A joint of a pipe robot has a magnetic encoder on the outside, where grit would collect on its ring. This cover keeps the grit off.

Datum: the ring's axis, at the wall that the reader stands on; x towards the reader.

- Ring: 24 mm across, from height 0.5 to 4.5, turning at up to 30 degrees a second. Its nut, 22 mm across, carries on outward and must stay in reach.
- Reader: 12 by 20 by 5 mm, from x 12.3 to 24.3. Two M2 screws pass through it at x 20, y ±7, and are long enough to hold 2 mm more. Its lead leaves from the top at x 18.3.
- A boss on the wall begins at x −13.8.
- Steel chips must not be drawn into the 0.3 mm gap between ring and reader.
- No load but wires brushing past. Ten a year.

Ten small covers with a shaped inside suit powder printing in PA12, which needs no tool and is not magnetic.

The hood is a cap 7 mm high with a 2 mm roof. Inside, it leaves 0.4 mm round the ring and 0.2 mm at each side of the reader. The walls are 2 mm round the ring and 1.8 mm beside the reader. Next to the boss the outside is cut flat at x −13.55, which keeps 0.25 mm clear and still leaves about 1.1 mm of wall.

It needs no fixings of its own, since the reader's two M2 screws pass through its roof. The end beyond the reader is open, because the reader's body fills it but for the 0.2 mm at each side, and a 6 mm slot in the roof lets the lead out.

The nut comes through a 22.6 mm hole, so it stays in reach. The ring is wider and comes out only with the hood off. The 0.3 mm gap round the nut and the 0.2 mm gaps beside the reader are packed with grease, which catches what the hood cannot.

CAD program (OpenSCAD, mm):

```openscad
// Encoder hood.

$fn = 96;

CLEAR_2 = 2.4;
MESH = 27.8;
CODE_RING = [24, 20, 4];
NUT_D = 22;
READER = [12, 20, 5];
READER_R = 18.3;
READER_SCREWS = [[20, -7], [20, 7]];
HOOD_T = 2;
MOUNT_W = 28;

room = CODE_RING[0] / 2 + 0.4;
eps = 0.01;

module outline() {
    difference() {
        union() {
            circle(room + HOOD_T);
            translate([0, -READER[1] / 2 - HOOD_T])
                square([READER_R + READER[0] / 2, READER[1] + 2 * HOOD_T]);
        }
        translate([0.25 - MESH, 0])  // flat beside the mount's boss
            square(MOUNT_W, center = true);
        circle(NUT_D / 2 + 0.3);
        for (p = READER_SCREWS)
            translate(p) circle(CLEAR_2 / 2);
        hull()  // for the reader's lead
            for (x = [READER_R, 2 * READER_R])
                translate([x, 0]) circle(d = 6);
    }
}

module pocket() {
    circle(room);
    translate([0, -(READER[1] + 0.4) / 2])
        square([2 * READER_R, READER[1] + 0.4]);
}

module hood() {
    difference() {
        linear_extrude(READER[2] + HOOD_T) outline();
        translate([0, 0, -eps])
            linear_extrude(READER[2] + eps) pocket();
    }
}

hood();
```
